- Closes one side of a robot's lower arm, over a belt on one side and cables on the other. The same piece must fit both: 600 a year for 300 robots.
- Datum: the shoulder axis on the arm's flat side face; z toward the elbow axis at z = 260.
- The face has round ends of radius 63 (shoulder) and 56 (elbow), joined by a waist 84 wide.
- M4 threads at (x, z): (0, −57), (±57, 0), (±37, 55), (±37, 210), (±50, 260), (0, 310).
- A sponge gasket, 1.5 mm free, must be held at 1.0 mm.
- Contents stand up to 15.5 mm above the face within 19 mm of the centreline, and up to 10 mm within 34 mm from z = 75 to 191. Screw heads elsewhere stand up to 4 mm, no nearer than 11 mm to the axes of the M4 threads.
- The arm must pass a 220 mm gap; this face is 79 mm from its middle.
- IP65; wiped daily, so no puddles or dirt traps.

The cover has to clear 15.5 mm of contents and may stand 31 mm high. Its crown is 20.5 mm above the arm's face, and with a 3.3 mm wall it leaves 17.2 mm inside. The outline is symmetrical about the centreline, so one pattern serves both sides.

It is sand cast in A356 and painted. From the flat crown a bevel falls at 27° to a low edge, so liquid runs off.

Each of the ten screws sits in a milled recess, 12.7 mm wide and open toward the edge, so that it drains and can be wiped. Under the head 4.5 mm of metal remains, on a flat seat for a sealing washer.

A collar 6 mm across and 1 mm high is milled round each hole on the inside. It lands on the arm's face and holds the gasket at 1.0 mm, as long as the screw isn't overtightened. Round the 4.5 mm hole the collar has only 12.4 mm² of metal. A356 in the T6 temper yields at about 165 MPa, so the collar crushes at 2.0 kN, which an M4 screw reaches at about 1.6 N m. The casting must be in T6 and the screws tightened to 1 N m, which gives about 1.25 kN and 101 MPa.

The part in CadQuery (millimetres):

```python
"""Arm cover, drawn in place on the arm's left side.

The origin is on the shoulder axis in the middle of the arm; y points outward, and the arm's side face is y = 79.
"""

import math
import cadquery as cq

ARM_LENGTH = 260
AXIS_3 = (0, ARM_LENGTH)
CLEARANCE = {2.5: 2.9, 3: 3.4, 4: 4.5, 5: 5.5, 8: 9}
DRAFT = 1.5
GASKET = 1
STOP = 6


def polar(radius, angle, centre=(0, 0)):
    return (centre[0] + radius * math.cos(math.radians(angle)), centre[1] + radius * math.sin(math.radians(angle)))


def grid(firsts, seconds):
    return [(u, v) for u in firsts for v in seconds]


ARM_DEPTH, ARM_FOOT_R, ARM_HEAD_R, ARM_SIDE = 84, 63, 56, 79
ARM_FLARE, ARM_EASE = (28, 19), 30  # degrees at which the flanks leave foot and head; radius into the waist
ARM_HEAD_SCREWS = [(0, 310)] + grid((-37, 37), (210,)) + grid((-50, 50), (260,))
ARM_FOOT_SCREWS = [(0, -57)] + grid((-57, 57), (0,)) + grid((-37, 37), (55,))
ARM_SCREWS = ARM_FOOT_SCREWS[:1] + ARM_HEAD_SCREWS + ARM_FOOT_SCREWS[1:]
COVER_TOP, COVER_FLAT, COVER_SLOPE, COVER_FLOOR, COVER_WALL = 99.5, 32, 27, 84.5, 3.3
SCREW_RECESS, RECESS_LENGTH = 12.7, 16  # milled with straight walls


def across(level):
    """The workplane square to y at a level, with coordinates (x, z); its normal is -y."""
    return cq.Workplane("XZ", origin=(0, level, 0))


def slot(plane, start, end, width):
    middle = ((start[0] + end[0]) / 2, (start[1] + end[1]) / 2)
    angle = math.degrees(math.atan2(end[1] - start[1], end[0] - start[0]))
    return plane.pushPoints([middle]).slot2D(math.dist(start, end) + width, width, angle)


def tapered_slot(start, end, width, low, high, taper):
    """A slot that narrows by the taper from y = low to y = high."""
    top_width = width - 2 * (high - low) * math.tan(math.radians(taper))
    base = slot(across(low), start, end, width)
    return slot(base.workplane(offset=low - high), start, end, top_width).loft()


def arm_outline(plane, inset=0):
    """Two round ends, joined by straight flanks that ease out of them."""
    half, foot, head = ARM_DEPTH / 2 - inset, ARM_FOOT_R - inset, ARM_HEAD_R - inset
    low, high, ease = polar(foot, ARM_FLARE[0]), polar(head, -ARM_FLARE[1], AXIS_3), ARM_EASE + inset
    knee_low = (half, low[1] + (low[0] - half) / math.tan(math.radians(ARM_FLARE[0])))
    knee_high = (half, high[1] - (high[0] - half) / math.tan(math.radians(ARM_FLARE[1])))
    # where the easing arcs begin and end
    reach_low, reach_high = (ease * math.tan(math.radians(flare / 2)) for flare in ARM_FLARE)
    a = polar(reach_low, ARM_FLARE[0] - 90, knee_low)
    b = (half, knee_low[1] + reach_low)
    c = (half, knee_high[1] - reach_high)
    d = polar(reach_high, 90 - ARM_FLARE[1], knee_high)
    return (
        plane.moveTo(*low)
        .lineTo(*a)
        .tangentArcPoint(b, relative=False)
        .lineTo(*c)
        .tangentArcPoint(d, relative=False)
        .lineTo(*high)
        .threePointArc((0, ARM_LENGTH + head), (-high[0], high[1]))
        .lineTo(-d[0], d[1])
        .tangentArcPoint((-c[0], c[1]), relative=False)
        .lineTo(-b[0], b[1])
        .tangentArcPoint((-a[0], a[1]), relative=False)
        .lineTo(-low[0], low[1])
        .threePointArc((0, -foot), low)
        .close()
    )


ARM_RECESSES = [(s, (0 if s[0] > 0 else 180) if s[0] else math.copysign(90, s[1])) for s in ARM_SCREWS]


def on_rim(edge):
    """Whether an edge runs between the bevel and the upright flanks."""
    points = [edge.positionAt(t) for t in (0, 0.5, 1)]
    return all(p.y > ARM_SIDE + 2 and max(abs(p.x), -p.z, p.z - ARM_LENGTH) > 38 for p in points)


def arm_cover_form(wall=0):
    """The left cover's outside, or its inside: upright flanks under a wide bevel round a flat crown."""
    slope = math.radians(COVER_SLOPE)
    flat = COVER_FLAT - wall * math.tan(slope / 2)
    top = COVER_TOP - wall
    crown = tapered_slot((0, 0), AXIS_3, 2 * (flat + 24 / math.tan(slope)), top - 24, top, 90 - COVER_SLOPE)
    crown = crown.faces(">Y").edges().fillet(12)

    start, end, inset = ARM_SIDE + GASKET - bool(wall), COVER_TOP + 1, wall * 1.3
    base = arm_outline(across(start), inset)
    flanks = arm_outline(
        base.workplane(offset=start - end), inset + (end - start) * math.tan(math.radians(DRAFT))
    ).loft()
    form = crown.intersect(flanks)
    if not wall:
        form = form.edges().filter(on_rim).fillet(3)
    return form


inside = arm_cover_form(COVER_WALL)
for spot, outward in ARM_RECESSES:
    inside = inside.cut(
        tapered_slot(
            spot, polar(RECESS_LENGTH, outward, spot), SCREW_RECESS + 7.5, ARM_SIDE - 1, COVER_TOP, -DRAFT
        )
    )
cover = arm_cover_form().cut(inside)

# Each screw's recess is open toward the cover's edge
for spot, outward in ARM_RECESSES:
    recess = slot(across(COVER_TOP), spot, polar(RECESS_LENGTH, outward, spot), SCREW_RECESS)
    cover = cover.cut(recess.extrude(COVER_TOP - COVER_FLOOR))

stops = across(ARM_SIDE + GASKET).pushPoints(ARM_SCREWS).circle(STOP / 2).extrude(GASKET)
holes = across(COVER_FLOOR).pushPoints(ARM_SCREWS).circle(CLEARANCE[4] / 2).extrude(COVER_FLOOR - ARM_SIDE)
cover = cover.union(stops).cut(holes)

result = cover
```
